- Carries a drone's flight controller above its power distribution board, inside a closed box.
- Origin: the board's centre, seen from above.
- Supports: four M3 standoffs, 20 mm high, on a 52 mm radius at 22.5, 112.5, 202.5 and 292.5 degrees.
- Flight controller: 78 × 48 mm, 0.11 kg, centred, on four gel pads of 15 × 15 mm at x = ±29, y = ±15.
- Main terminals: M6 screws with 10.5 mm heads at x = 0, y = ±49 on the board below. A driver must reach them from above with this part in place.
- Arm plugs leave their sockets outward, from a radius of 64 mm, and then lift. Nothing may cover them.
- It goes in and out through a hatch 160 mm across.
- Dry, some vibration. 200 a year.

A light controller on soft pads needs only a flat carrier, so this is a 1.52 mm disc of 6061, laser-cut and anodised.

The standoffs set the least size and the arm plugs the greatest. A 116 mm disc leaves about 4 mm of metal outside the screw holes and stays 6 mm inside the radius where the plugs start. It also drops easily through the 160 mm hatch.

Two notches, 22 mm wide, run in from the rim to y = ±36.8. They open the way for a driver to both main terminals, whose heads end at 43.8, and stop well short of the controller's edge at 24. The standoff holes next to them keep about 7 mm of metal.

In the middle a 36 × 26 mm opening with rounded corners lies between the four pads, so each pad still has its whole face to stick to.

CAD program (build123d, mm):

```python
"""Avionics shelf."""

import math
from build123d import *

THIN = 1.52
CLEAR = {2.5: 2.9, 3: 3.4, 4: 4.5, 6: 6.6}
TERMINALS = [(0, 49), (0, -49)]
PDB_BOLTS = [(round(52 * math.cos(math.radians(22.5 + 90 * k)), 1), round(52 * math.sin(math.radians(22.5 + 90 * k)), 1)) for k in range(4)]
TRAY_D = 116
TRAY_NOTCH = 22

with BuildPart() as shelf:
    with BuildSketch():
        Circle(TRAY_D / 2)
        RectangleRounded(36, 26, 6, mode=Mode.SUBTRACT)
        with Locations(*((x, 1.2 * y) for x, y in TERMINALS)):
            RectangleRounded(TRAY_NOTCH, 2 * TRAY_NOTCH, 6, mode=Mode.SUBTRACT)  # a driver reaches the main terminals through them
        with Locations(*PDB_BOLTS):
            Circle(CLEAR[3] / 2, mode=Mode.SUBTRACT)
    extrude(amount=THIN)

result = shelf.part
```
